Coolant mist must stay out of a robot's pedestal, where a motor sits behind a removable cover. This part seals that joint.

- The opening is 104 × 176 mm with R12 corners, in a flat machined face of cast iron.
- The cover is a flat 2 mm steel sheet, 136 × 208 mm with R5 corners, centred on the opening.
- Six M5 screws pass through at x = ±60 and y = -96, 0 and 96 from the opening's centre. Their heads bear on the cover; no metal stop limits how far they draw it down.
- Oil and grease may reach the joint. 5 to 40 °C.
- The cover comes off only for service, and the part should survive that.
- 300 a year.

Nothing in the cover or the base limits the screws, so the seal must be soft enough to follow a thin cover and must bring its own stops. I cut a frame from soft closed-cell NBR sponge, 3 mm thick, which stands oil. Round each screw goes a steel spacer 2 mm long, 8 mm across and with a 5.3 mm bore, and the screws draw the cover tight on these six. That squeezes the sponge by 1 mm, a third of its thickness.

A solid 2 mm sheet would fail between the screws. Even soft solid rubber needs some 0.5 MPa to be drawn down by a fifth, or 8 N per mm of a band 16 mm wide. Along the short ends the screws stand 120 mm apart, and that load would bow a 60 mm strip of the 2 mm cover by 5 × 8 × 120⁴ / (384 × 210 000 × 40) = 2.6 mm, against 0.4 mm of squeeze, so mist could pass. The sponge needs only about 0.05 MPa, or 0.8 N per mm, so the same strip bows 0.26 mm and leaves 0.7 mm of squeeze.

The frame follows the cover outside and the opening inside, which leaves a band 16 mm wide all round. The Ø8 holes for the spacers lie in the middle of that band, with 4 mm of sponge on each side of a hole, so neither side is a weak path for coolant.

A knife plotter needs no die, which suits 300 pieces, and unlike a laser it frees no acid fumes from the PVC in most NBR sponge. The screws locate the frame by their spacers, so it needs no glue and lifts off whole. The spacers are loose, and all six must go back with it.

The model, in build123d:

```python
"""Hatch gasket."""

from typing import NamedTuple
from build123d import *

PAD_X = 149
HATCH, HATCH_R, HATCH_Z, HATCH_COVER = (104, 176), 12, 124, (136, 208)  # the way to the motor of axis 1
BOX_R = 5
HATCH_GASKET_T, SPACER_D = 3, 8  # soft sponge; a steel spacer round each screw stops the cover at 2 mm


def across(y, x=0, z=0, way=1):
    """A face square to y, looking along +y (way 1) or -y (way -1)."""
    return Plane((x, y, z), x_dir=(1, 0, 0), z_dir=(0, way, 0))


def level(z, x=0, y=0, way=1):
    """A face square to z, looking up (way 1) or down (way -1)."""
    return Plane((x, y, z), x_dir=(1, 0, 0), z_dir=(0, 0, way))


def outline(corners, plane):
    """A closed outline through (x, y) corners; a third number rounds that corner, or chamfers it if negative."""
    with BuildSketch(plane) as sketch:
        Polygon(*[corner[:2] for corner in corners], align=None)
        for x, y, *edge in corners:
            if edge:
                vertex = sketch.vertices().sort_by_distance((x, y, 0))[0]
                fillet(vertex, edge[0]) if edge[0] > 0 else chamfer(vertex, -edge[0])
    return sketch.sketch


def grid(width, height, x=0, y=0):
    return [(x + i * width / 2, y + j * height / 2) for i, j in ((1, 1), (-1, 1), (-1, -1), (1, -1))]


class Pocket(NamedTuple):
    """A milled hollow in a face; its rounded corners run anticlockwise."""

    face: Plane
    corners: list
    depth: float


def rounded(corners, radius):
    return [(x, y, radius) for x, y in corners]


def hollow_out(*pockets):
    for pocket in pockets:
        extrude(outline(pocket.corners, pocket.face), -pocket.depth, mode=Mode.SUBTRACT)


HATCH_SPOTS = [(x, y) for x in (-60, 60) for y in (-96, 0, 96)]
BASE_HATCH = Pocket(across(PAD_X, z=HATCH_Z), rounded(grid(*HATCH), HATCH_R), 32)
size = HATCH_COVER
radius = BOX_R
thickness = HATCH_GASKET_T
spots = HATCH_SPOTS
window = BASE_HATCH

with BuildPart() as sheet:
    with BuildSketch():
        RectangleRounded(*size, radius)
        with Locations(*spots):
            Circle(SPACER_D / 2, mode=Mode.SUBTRACT)
    extrude(amount=thickness)
    if window:
        hollow_out(Pocket(level(thickness), window.corners, thickness))

result = sheet.part
```
